Each of the four corner posts of a machine booth needs a foot that spreads its load and ties it to a concrete floor. One design should serve all four corners.

The post is a square steel tube, 100 × 100 × 5, standing upright in the middle of the foot and closed at its top by welding. Each post brings 3 kN down, and braking of the machine inside adds or takes 0.5 kN. The floor takes M12 anchors, tightened with a socket from above.

From the post's axis, a side wall stands 50 to 52 outboard, from 20 above the floor. At the two front posts a wing panel also runs forward from the post's front face, 57 to 60 outboard, from 18 above the floor. No socket fits beside that panel. On the rear face of every post a mesh skirt lies flat, from 10 outboard inward and from 12 above the floor. Left and right are mirrored. 240 a year, painted with the frame.

The load is small: 3.5 kN on a plate of 180 by 180 presses the floor with 0.11 MPa. The size comes from the anchors, which need room outside the post for a socket. I put them 72 from the axis both ways, 22 beyond the post's faces and 20 outside the side wall.

At a front post the outer front corner lies under the wing panel, so only the other diagonal is free. Two 14 mm holes on that diagonal hold the foot, and turning the plate by 90° makes it suit the opposite hand. One part therefore serves all four corners.

It is 10 thick mild steel, which welds readily to the tube and passes 8 mm under the panel and 2 mm under the skirt. The 40 mm border leaves room for a 4 mm fillet weld on the post's front and both its sides. At the rear such a weld would hold the skirt off the post, so that face stays unwelded; the three seams, each 100 long, carry 3.5 kN at about 4 MPa.

A third 14 mm hole in the middle lets hot air out of the post while its last seam is closed. The blank is laser-cut with 10 mm corners and tumbled before welding.

The part in CadQuery (millimetres):

```python
"""Foot plate."""

import cadquery as cq

FOOT_PLATE = 180
FOOT_PLATE_T = 10
ANCHOR = 72  # two M12 floor anchors on a diagonal of each foot, the one that passes no wing

plate = (
    cq.Workplane("XY")
    .rect(FOOT_PLATE, FOOT_PLATE)
    .extrude(FOOT_PLATE_T)
    .edges("|Z")
    .fillet(10)
)
anchors = (
    cq.Workplane("XY")
    .pushPoints([(-ANCHOR, ANCHOR), (ANCHOR, -ANCHOR)])
    .circle(14 / 2)
    .extrude(FOOT_PLATE_T)
)
vent = cq.Workplane("XY").circle(14 / 2).extrude(FOOT_PLATE_T)  # vents the post

result = plate.cut(anchors).cut(vent)
```
